Job: tie a piston to the end of a rack so that the piston can be screwed on from outside with the rack already in its bore.

Datum z = 0 is the floor of a 14 mm pocket in the piston, 10.1 deep, open toward the rack. Above it a 10.2 hole passes an O-ring, 10 x 1.5, centred at z = 3.2, which must seal on your part. The piston's other disc begins at z = 4.5. An M8 x 20 screw comes down from a seat at z = 11.2 and is tightened to 8 N m; your part mustn't turn with it, nor let air through.

The rack's end wall lies from z = -10.1 to -16.1. It has a slot 10.2 high, entered through a 13.3 hole beside it. Pinion teeth come as near as z = -21.5. The piston pushes on the rack directly, so only clamping, light drag and half the rack's weight load your part: with the pinion's shaft upright, the rack hangs by its slots on your part at each end, about 3 N on each. 4,000 a year.

What matters is resisting 8 N m without a spanner. The neck is therefore a 10 mm square with 2.2 corners, which cannot turn in the 10.2 slot. It is 6.4 long and gives the wall 0.3 of play. Behind it a head of 13 passes the 13.3 entry but not the slot, and ends at z = -20.1, 1.4 short of the teeth.

It is turned from C45 bar in one line of diameters, the neck is milled, and the whole is blackened.

The 13.9 body fills the pocket and offers the shoulder at z = 0 that the piston is drawn against. Above that a plain 10 mm sleeve, 4.1 long, carries the O-ring and stops 0.4 below the other disc. The M8 thread runs inside the sleeve and is blind, so no air can follow it. It is 15 deep, and the screw's tip ends 2.1 short of its last turn.

The part in CadQuery (millimetres):

```python
"""Connecting screw. z = 0 is the shoulder that the piston is drawn against; the square neck keeps it from turning in the rack."""

from math import radians, tan
import cadquery as cq

DRILL_POINT = 140
EDGE = 0.3
LEAD_IN = 0.5
BOLT_D = 8
BOLT_DRILL = 6.8
HOOK_BODY_D, HOOK_BODY_L = 13.9, 10
HOOK_SLEEVE_D, HOOK_SLEEVE_L = 10, 4.1  # the O-ring seals on this plain sleeve, and the thread inside it is blind
HOOK_NECK, HOOK_NECK_L, HOOK_CORNER = 10, 6.4, 2.2
HOOK_HEAD_D, HOOK_HEAD_L = 13, 3.7
HOOK_TAP_DEPTH, HOOK_DRILL_DEPTH = 15, 17.5


def point_length(d):
    """Length of a drill's point."""
    return d / 2 / tan(radians(DRILL_POINT / 2))


def tapped(d, tap_depth, drill, drill_depth):
    """The room of a blind tapped hole with a chamfered mouth."""
    return (
        cq.Workplane("XZ")
        .polyline([(0, 0), (d / 2 + EDGE, 0), (d / 2, -EDGE), (d / 2, -tap_depth), (drill / 2, -tap_depth),
                   (drill / 2, -drill_depth), (0, -drill_depth - point_length(drill))])
        .close()
        .revolve(360, (0, 0, 0), (0, 1, 0))
    )


sleeve = cq.Workplane("XY").circle(HOOK_SLEEVE_D / 2).extrude(HOOK_SLEEVE_L).edges(">Z").chamfer(EDGE)
body = cq.Workplane("XY").circle(HOOK_BODY_D / 2).extrude(-HOOK_BODY_L).edges(">Z").chamfer(EDGE)
neck = (
    cq.Workplane("XY", origin=(0, 0, -HOOK_BODY_L))
    .rect(HOOK_NECK, HOOK_NECK)
    .extrude(-HOOK_NECK_L)
    .edges("|Z")
    .fillet(HOOK_CORNER)
)
head = (
    cq.Workplane("XY", origin=(0, 0, -HOOK_BODY_L - HOOK_NECK_L))
    .circle(HOOK_HEAD_D / 2)
    .extrude(-HOOK_HEAD_L)
    .edges("<Z")
    .chamfer(LEAD_IN)
)
thread = tapped(BOLT_D, HOOK_TAP_DEPTH, BOLT_DRILL, HOOK_DRILL_DEPTH)

result = body.union(sleeve).union(neck).union(head).cut(thread.translate((0, 0, HOOK_SLEEVE_L)))
```
